- Pivot pin of a tilting nozzle head, which also leads water at 1,500 bar into it. Distances run outward from the head's middle plane.
- A swivel block in the head turns on the pin, with two seals for a 10 mm shaft at -6 to -2 and 3 to 7. Water passes out between them, at 0.5.
- The block ends at -9 on the inner side and at 18 on the outer; from 7 outward a gland fills its bore round the 10 mm pin.
- A bronze bush, bore 16 mm, from 26 to 35.9 carries the head.
- A fixed fork clamps a hexagon of 13 mm across flats from 36 to 46.4.
- Water arrives at 41.2, square to one flat, through a floating tube that needs a socket 6 mm wide and 3.5 deep.
- Swing 40 degrees at 10 degrees a second; half of a 365 N recoil; estimated seal drag 9 N m.
- 10 a year.

The pin is pressure vessel, seal track and pivot at once. Stainless 17-4PH in condition H1150, at 33 HRC, gives the strength; it is listed as 420, which cuts alike. It is turned, its hexagon milled, and the seal track ground and hard-chromed.

Water enters at the hexagon, runs along a 4.4 mm bore and leaves by a 4 mm cross hole between the two seals. With equal seals on both sides the pressure gives no end thrust. At 150 MPa the 9.98 mm pin sees a hoop stress of 222 MPa at its bore, away from the cross hole; with the radial and axial stresses that makes 322 MPa (von Mises) to set against the yield point.

The long bore is drilled from the inner end, which then takes a small screw plug on a cone seat. The outer seal passes over the mouth of the cross hole as the pin slides in, and a square edge there can cut it; a mouth sunk with straight walls only moves that edge outward. So the mouth has a polished radius of 0.4 mm, which follows the round of the pin. Along the pin it runs from the 4 mm hole out to 4.8 mm, and ends 0.1 mm short of each seal. A taper of 0.55 mm over 1.5 mm at the end opens them gently.

Beyond the seals the pin steps up to a 15.96 mm journal for the bush.

CAD program (CadQuery, mm):

```python
"""Water trunnion."""

import math
import cadquery as cq

POINT = 1 / math.tan(math.radians(59))  # a drill's cone, per mm of radius
LEAD_IN = 0.4
TRUNNION_BORE = 4.4
CROSS_HOLE = 4
SEAT_SLOPE = 1 / math.tan(math.radians(60 / 2))
PLUG_THREAD = 6
PLUG_CORE = 5.2
PLUG_DEPTHS = (5.3, 6.5)
BACK_UP, U_CUP, SEAL_LEAD_IN = 1.2, 2.8, (0.55, 1.5)  # widths of the two rings of a swivel seal, and the taper that enters them
TILT_PIN = 10
TILT_PIN_Y = (-9, 19)
TILT_CUP_Y = -6
LANTERN_W = 5
TILT_PORT_Y = TILT_CUP_Y + BACK_UP + U_CUP + LANTERN_W / 2
TRANSFER_SEAT = (6, 3.5)
FORK_R = 46.4
CHEEK_Y = 36
CHEEK_HOLE_Y = 41.2
HEX_AF, HEX_D, TRUNNION_D = 13, 14.4, 16

r, journal, (end, shoulder) = TILT_PIN / 2 - 0.01, TRUNNION_D / 2 - 0.02, TILT_PIN_Y

# The journal and the clamped hexagon end; z runs outward from the middle of the head.
pin = (
    cq.Workplane("XZ")
    .polyline([
        (0, end),
        (r - SEAL_LEAD_IN[0], end),
        (r, end + SEAL_LEAD_IN[1]),
        (r, shoulder - 0.6),
        (r + 0.6, shoulder),
        (journal - LEAD_IN, shoulder),
        (journal, shoulder + LEAD_IN),
        (journal, CHEEK_Y - 1),
        (HEX_D / 2, CHEEK_Y),
        (HEX_D / 2, FORK_R - 0.9),
        (HEX_AF / 2 - 0.3, FORK_R),
        (0, FORK_R),
    ])
    .close()
    .revolve(360, (0, 0), (0, 1))
)
around_hexagon = (
    cq.Workplane("XY", origin=(0, 0, CHEEK_Y))
    .circle(10)
    .polygon(6, HEX_AF / math.cos(math.radians(30)))
    .extrude(FORK_R - CHEEK_Y)
    .rotate((0, 0, 0), (0, 0, 1), 30)
)
pin = pin.cut(around_hexagon)

# A drilling with the thread and the cone seat of its plug.
thread, mouth = PLUG_DEPTHS
depth = CHEEK_HOLE_Y - 0.4 - end
bore = (
    cq.Workplane("XZ", origin=(0, 0, end))
    .polyline([
        (0, 0),
        (PLUG_THREAD / 2, 0),
        (PLUG_THREAD / 2, thread),
        (PLUG_CORE / 2, thread),
        (PLUG_CORE / 2, mouth),
        (TRUNNION_BORE / 2, mouth + (PLUG_CORE - TRUNNION_BORE) / 2 * SEAT_SLOPE),
        (TRUNNION_BORE / 2, depth),
        (0, depth + TRUNNION_BORE / 2 * POINT),
    ])
    .close()
    .revolve(360, (0, 0), (0, 1))
)
pin = pin.cut(bore)

port = cq.Workplane("XZ", origin=(0, 0, TILT_PORT_Y)).circle(CROSS_HOLE / 2).extrude(r + 1)
pin = pin.cut(port)
pin = pin.edges(cq.selectors.NearestToPointSelector((0, -r, TILT_PORT_Y))).fillet(LEAD_IN)  # the mouth's radius, polished so that it spares the outer seal

# A flat-bottomed bore that an O-ring enters, and the cross hole under it.
seat_d, seat_depth = TRANSFER_SEAT
drilled = HEX_AF / 2 - 0.5
transfer = (
    cq.Workplane("XZ", origin=(HEX_AF / 2, 0, CHEEK_HOLE_Y))
    .polyline([
        (0, 0),
        (0, seat_d / 2 + 0.3),
        (-0.3, seat_d / 2),
        (-seat_depth, seat_d / 2),
        (-seat_depth, CROSS_HOLE / 2),
        (-drilled, CROSS_HOLE / 2),
        (-drilled - CROSS_HOLE / 2 * POINT, 0),
    ])
    .close()
    .revolve(360, (0, 0), (1, 0))
)
pin = pin.cut(transfer)

result = pin
```
